- A plug that stays in a rack's coolant socket while the line behind it is swapped.
- Datum: the socket's mouth.
- Inwards: a 22 H8 bore, 25 mm deep, with a 20 degree lead-in that opens to 23 mm. The seal is a 17.5 x 2.5 O-ring carried by this part, and the part must stop at the mouth.
- Outwards: a fork keeper 2.5 mm thick, its middle at 20 mm, fits round a 22 mm neck and holds the part in.
- At 30.5 mm the line's flat face meets this part. It has a 15 mm bore and carries a 19 x 2 O-ring.
- An M28 x 1 union nut comes on from that end, covers 8.5 mm and is tightened to 20 Nm; this part must be held against it.
- Pressure pushes it out with 228 N in use and 570 N at proof.
- Deionised water or 25% glycol, 5 to 70 °C.
- 4,000 a year.

Everything lies on one axis apart from a grip for the spanner, so it is turned from hexagon bar, in 316 because it is wet. 28 mm bar just holds the M28 thread.

The plug is 21.97 mm across and 22.5 mm long, with a 25 mm shoulder as its stop; the shoulder's chamfered face is 23.4 mm across, just wider than the lead-in. The O-ring groove near the tip has a 17.9 mm root. In the 22 mm socket that leaves 2.05 mm for a 2.5 mm cord, an 18% squeeze, and stretches the ring 2.3%. The groove is 3.3 mm wide with broken edges, and the tip is chamfered by 0.8 mm.

The hexagon is 15.5 mm long. Behind it a 22 mm neck, 3 mm wide, gives the fork 0.5 mm of play; the hexagon's back face bears on the fork and takes the thrust.

Then come 9 mm of M28 x 1 thread and a plain flat end, against which the line's O-ring seals. The bore is 15 mm throughout, matching the line.

CAD program (FreeCAD, mm):

```python
"""Spigot. z runs outwards from the plug's tip; the socket's mouth is at z = 22.5 (PLUG_L)."""

import math

import FreeCAD as App
import Part
from FreeCAD import Vector

BORE, EDGE, SMALL_EDGE = 15, 0.3, 0.2
HEX_CHAMFER = 2
THREAD_CHAMFER = 0.7
UNION_THREAD = 28
PLUG_D, PLUG_L, TIP_CHAMFER = 21.97, 22.5, 0.8
PLUG_GROOVE = (17.9, 3.3, 3.7)
SHOULDER_D, SPIGOT_AF, SPIGOT_CORNERS, HEX_START, HEX_END = 25, 28, 31.5, 25.5, 41
KEEPER_D, KEEPER_W = 22, 3  # the groove behind the hexagon takes the port's fork keeper, 2.5 thick
SPIGOT_L = 53


def cylinder(d, start, end):
    return Part.makeCylinder(d / 2, end - start, Vector(0, 0, start))


def rim(shape, d, z):
    """The circular edges of diameter d at height z."""
    return [
        e for e in shape.Edges
        if isinstance(e.Curve, Part.Circle)
        and abs(e.Curve.Radius - d / 2) < 1e-5
        and abs(e.Curve.Center.z - z) < 1e-5
    ]


def grooved_plug(root, width, at):
    """The plug with an O-ring groove with broken edges."""
    r, start, end = PLUG_D / 2, at - width / 2, at + width / 2
    profile = [
        (0, 0),
        (r - TIP_CHAMFER, 0),
        (r, TIP_CHAMFER),
        (r, start - SMALL_EDGE),
        (r - SMALL_EDGE, start),
        (root / 2, start),
        (root / 2, end),
        (r - SMALL_EDGE, end),
        (r, end + SMALL_EDGE),
        (r, PLUG_L),
        (0, PLUG_L),
        (0, 0),
    ]
    wire = Part.makePolygon([Vector(x, 0, z) for x, z in profile])
    return Part.Face(wire).revolve(Vector(0, 0, 0), Vector(0, 0, 1), 360)


plug = grooved_plug(*PLUG_GROOVE)

shoulder = cylinder(SHOULDER_D, PLUG_L, HEX_START)
shoulder = shoulder.makeChamfer(TIP_CHAMFER, rim(shoulder, SHOULDER_D, PLUG_L))

corner_r = SPIGOT_AF / math.cos(math.pi / 6) / 2
corners = [
    Vector(corner_r * math.cos(i * math.pi / 3), corner_r * math.sin(i * math.pi / 3), HEX_START)
    for i in range(6)
]
hexagon = Part.Face(Part.makePolygon(corners + corners[:1])).extrude(Vector(0, 0, HEX_END - HEX_START))
blank = cylinder(SPIGOT_CORNERS, HEX_START, HEX_END)
blank = blank.makeChamfer(
    HEX_CHAMFER,
    rim(blank, SPIGOT_CORNERS, HEX_START) + rim(blank, SPIGOT_CORNERS, HEX_END),
)
hexagon = hexagon.common(blank)

keeper = cylinder(KEEPER_D, HEX_END, HEX_END + KEEPER_W)

thread = cylinder(UNION_THREAD, HEX_END + KEEPER_W, SPIGOT_L)
thread = thread.makeChamfer(THREAD_CHAMFER, rim(thread, UNION_THREAD, SPIGOT_L))

spigot = plug.multiFuse([shoulder, hexagon, keeper, thread])
spigot = spigot.cut(cylinder(BORE, -1, SPIGOT_L + 1)).removeSplitter()
spigot = spigot.makeChamfer(EDGE, rim(spigot, BORE, 0))

result = spigot
Part.show(result)
```
